Loaded shelves slide into a cabinet from its door. A rail on each side joins the front and rear uprights and carries them; one part must serve left and right.
- Datum: the uprights' inner face, at the frame's mid depth, midway between two rows of holes.
- The uprights have 4.4 mm pilot holes 225 mm before and behind the datum, in rows 25 mm apart. The space between the uprights is 420 mm long.
- The shelf's edge passes 8 mm from the uprights, with its underside 23 mm below the datum. It is screwed down 17 mm from the uprights, 135 mm before and 35 mm behind the datum.
- The shelf's front lip hangs down, its back 148 mm before the datum. The rear lip has notches that clear what lies within 32 mm of the uprights and no more than 3.5 mm below the shelf's underside. There the shelf ends 46 mm behind the datum.
- A cable support is screwed on top, 153 mm behind the datum and 10 mm outward.
- A pair carries 45 kg.
- 900 a year.

The shelf needs a ledge to slide on, and the rail must stay within the 8 mm beside it. A folded strip of 2 mm galvanised sheet gives both. It is laser cut and bent, and needs no paint.

The rail is 480 mm long and 50 mm high and laps both uprights, leaving 6 mm beside the shelf. Its 6 mm holes follow the uprights' 25 mm pitch.

The lower edge turns inward as a ledge of 26 mm, which reaches 20 mm under the shelf and passes its notches with 4 mm to spare at the side and 1.5 mm below. One rail carries 45 x 9.81 / 2 = 221 N, on the 145 + 46 = 191 mm of ledge that lie under the shelf. Even at the ledge's edge this bends it with only 221 x 26 / (191 x 2² / 6) = 45 N/mm². The ledge ends 145 mm from the middle, so the shelf's front lip meets it 3 mm past its place.

The upper edge turns outward between the uprights, 410 mm long, and takes the cable support. All screw holes are repeated in mirror image, so one part fits both sides.

The model, in OpenSCAD:

```openscad
// Shelf rail. Its lower lip is turned inward as a ledge, whose end stops the shelf's front lip.

$fn = 96;

SHEET = 2;  // frame, door, panels, plinth, rails, shelves
PILOT = 4.4;  // for the 5.5 tapping screws of the racks
PASS = 6;
WIDTH = 600;
DEPTH = 500;
POST = 40;  // section of the uprights
GRID = 25;
GRID_IN = 25;
GLAND_Y = 185;
SUPPLY_CABLE = 40;
RAIL_X = WIDTH / 2 - POST;  // the uprights' inner faces
RAIL_FACE = RAIL_X - SHEET;
RAIL_L = 480;
RAIL_H = 50;
RAIL_LIP = 20;
LIP_SCREW = 12;
LEDGE_W = 26;
LEDGE_L = 290;
SHELF_Y = -50;
SHELF_SCREW = [243, 85];
CABLE_RAIL_Y = GLAND_Y - SUPPLY_CABLE / 2;
eps = 0.01;

function arc(centre, r, from, to, steps = 24) =
    [for (i = [0 : steps]) let (a = from + (to - from) * i / steps) centre + r * [cos(a), sin(a)]];

// A rounded rectangle, extruded between the heights z.
module pad(w, h, r, z) {
    translate([0, 0, z[0]])
        linear_extrude(z[1] - z[0])
            offset(r = r)
                square([w - 2 * r, h - 2 * r], center = true);
}

// Holes through the lips, at points [x, z].
module drill(d, at) {
    rotate([90, 0, 0])
        for (p = at)
            translate(p)
                cylinder(d = d, h = RAIL_H + 2 * eps, center = true);
}

// Section of a sheet of width h with its face on y = 0, its left edge folded down
// and its right edge folded up, to an inside radius of t.
module tray_section(h, t, low, high) {
    bend = h / 2 - 2 * t;
    polygon(concat(
        arc([bend, t], 2 * t, -90, 0),
        [[h / 2, high], [h / 2 - t, high]],
        arc([bend, t], t, 0, -90),
        arc([-bend, -2 * t], 2 * t, 90, 180),
        [[-h / 2, low], [-h / 2 + t, low]],
        arc([-bend, -2 * t], t, 180, 90)
    ));
}

// Its face looks into the cabinet, and its +y edge is the lower one.
// The face lies on z = 0, 2 mm inward of the uprights' inner face.
module side_rail(lower_lip) {
    columns = floor((DEPTH - 2 * GRID_IN) / GRID) + 1;
    difference() {
        union() {
            rotate([90, 0, 90])
                linear_extrude(DEPTH - 2 * POST - 10, center = true)
                    tray_section(RAIL_H, SHEET, -RAIL_LIP, lower_lip);
            pad(RAIL_L, RAIL_H - 4 * SHEET, 3, [-SHEET, 0]);
        }
        for (i = [0 : columns - 1], s = [-1, 1])
            translate([(i - (columns - 1) / 2) * GRID, s * GRID / 2, -SHEET - eps])
                cylinder(d = PASS, h = SHEET + 2 * eps);
        drill(PILOT, [for (s = [-1, 1]) [s * (CABLE_RAIL_Y - LIP_SCREW), -LIP_SCREW]]);
    }
}

difference() {
    side_rail(LEDGE_W);
    // the ledge ends short of the rail
    for (s = [0, 1])
        mirror([s, 0, 0])
            translate([LEDGE_L / 2, RAIL_H / 2 - 2 * SHEET, -SHEET - eps])
                cube([(RAIL_L - LEDGE_L) / 2 + eps, 2 * SHEET + eps, SHEET + LEDGE_W + 2 * eps]);
    drill(PILOT, [for (s = [-1, 1], side = [-1, 1])
        [s * (SHELF_Y + side * SHELF_SCREW[1]), RAIL_FACE - SHELF_SCREW[0]]]);
}
```
